The fixed wall of a vacuum pump's chamber bears 0.85 bar and ethanol and bleach vapour, and houses two flap valves; 2,000 are needed a year. From the crankcase's seat, a recess 73 mm across, a 1.2 mm diaphragm of 34.3 mm radius must be pressed to 1.0 mm outside a radius of 31 mm, and its moving disc rises to 6.7 mm out to a radius of 11.5 mm and to 4.8 mm at 17 mm, where 0.5 mm must stay free. A flat cover closes the head at 18 mm, with a 3.8 mm peg 2.5 mm long at (0, −25); under it lie the valves, 1 mm thick and 21 mm across with a 3.5 mm tab towards +y, the inlet at x = 12 mm, whose 8 mm flap opens 1.5 mm into the head, and the outlet at x = −12 mm, which opens into the cover. Four screws beside the head clamp a steel plate over the cover onto 20 mm spacers, which stand on the crankcase's face, 1.5 mm above the seat.

PTFE bears the vapours but cannot be injection-moulded, so the head is turned from bar and its valve seats are milled. The bar must be a carbon-filled, conductive grade, as plain PTFE gathers static charge, and a spark could light ethanol vapour.

A lip 1.7 mm wide stands on the crankcase. The rim behind it is cut back by 1.0 mm, so the diaphragm's squeeze depends on this depth and the rubber's thickness, not on how hard the screws are tightened: the spacers bear their pull, which would crush so narrow a lip of PTFE. The dished roof follows the moving disc at 0.5 to 0.7 mm, which keeps the dead room small.

The roof is 10.8 mm thick, and 8.3 mm under the inlet's pocket. Reckoned at that thickness throughout, the vacuum bends it with 1.3 × 0.085 × (31 / 8.3)² = 1.5 MPa, low enough for a plastic that creeps.

Each valve lies in a seat 1 mm deep with a slot for its tab, so it cannot turn. The ports are 4 mm wide. The inlet's is at x = 7.5 mm, mostly beside the flap, which therefore cannot close it when lifted. The outlet's is centred under its flap, which overlaps it by 2 mm.

The model, in OpenSCAD:

```openscad
// Pump head. Its lip stands on the crankcase, which sets the diaphragm's squeeze and the top clearance.

$fn = 96;
eps = 0.01;

HEAD_R = 36.5;  // centres the head
HEAD_SUNK = 1.5;
CHAMBER_R = 31;
DIAPHRAGM_R = 34.3;
SQUEEZED = 1;
DISH = [
    [DIAPHRAGM_R + 0.4, 0],
    [DIAPHRAGM_R + 0.4, SQUEEZED],
    [CHAMBER_R, SQUEEZED],
    [23.5, 3.7],
    [18.6, 4.2],
    [17.5, 5.3],
    [12, 7.2]
];
SPACER_L = 20;
COVER_TOP = HEAD_SUNK + SPACER_L;
HEAD_TOP = COVER_TOP - 3.5;
VALVE_X = 12;
VALVE_D = 21;
VALVE_T = 1;
VALVE_SEAT = VALVE_D + 0.5;
EAR_W = 4;
EAR_Y = 11.5;
SEAT_D = 4;
POCKET_D = 14;
POCKET_H = 1.5;
INTAKE_X = 7.5;
PEG_Y = -25;
PEG_HOLE = 3.5;

module body() {
    rotate_extrude($fn = 192)
        polygon(concat(DISH, [
            [0, DISH[len(DISH) - 1][1]],
            [0, HEAD_TOP],
            [HEAD_R - 0.1, HEAD_TOP],
            [HEAD_R - 0.1, 0]
        ]));
}

module valve_seat() {
    circle(d = VALVE_SEAT);
    hull()
        for (y = [0, EAR_Y])
            translate([0, y]) circle(d = EAR_W);
}

// A round hole of the given depth, down from the top face.
module bore(x, y, d, depth) {
    translate([x, y, HEAD_TOP - depth])
        cylinder(d = d, h = depth + eps);
}

difference() {
    body();

    // a keyed seat for each valve
    for (x = [-VALVE_X, VALVE_X])
        translate([x, 0, HEAD_TOP - VALVE_T])
            linear_extrude(VALVE_T + eps) valve_seat();

    bore(VALVE_X, 0, POCKET_D, VALVE_T + POCKET_H);  // the inlet flap lifts into it

    for (x = [INTAKE_X, -VALVE_X])
        bore(x, 0, SEAT_D, HEAD_TOP + eps);

    bore(0, PEG_Y, SEAT_D, PEG_HOLE);
}
```
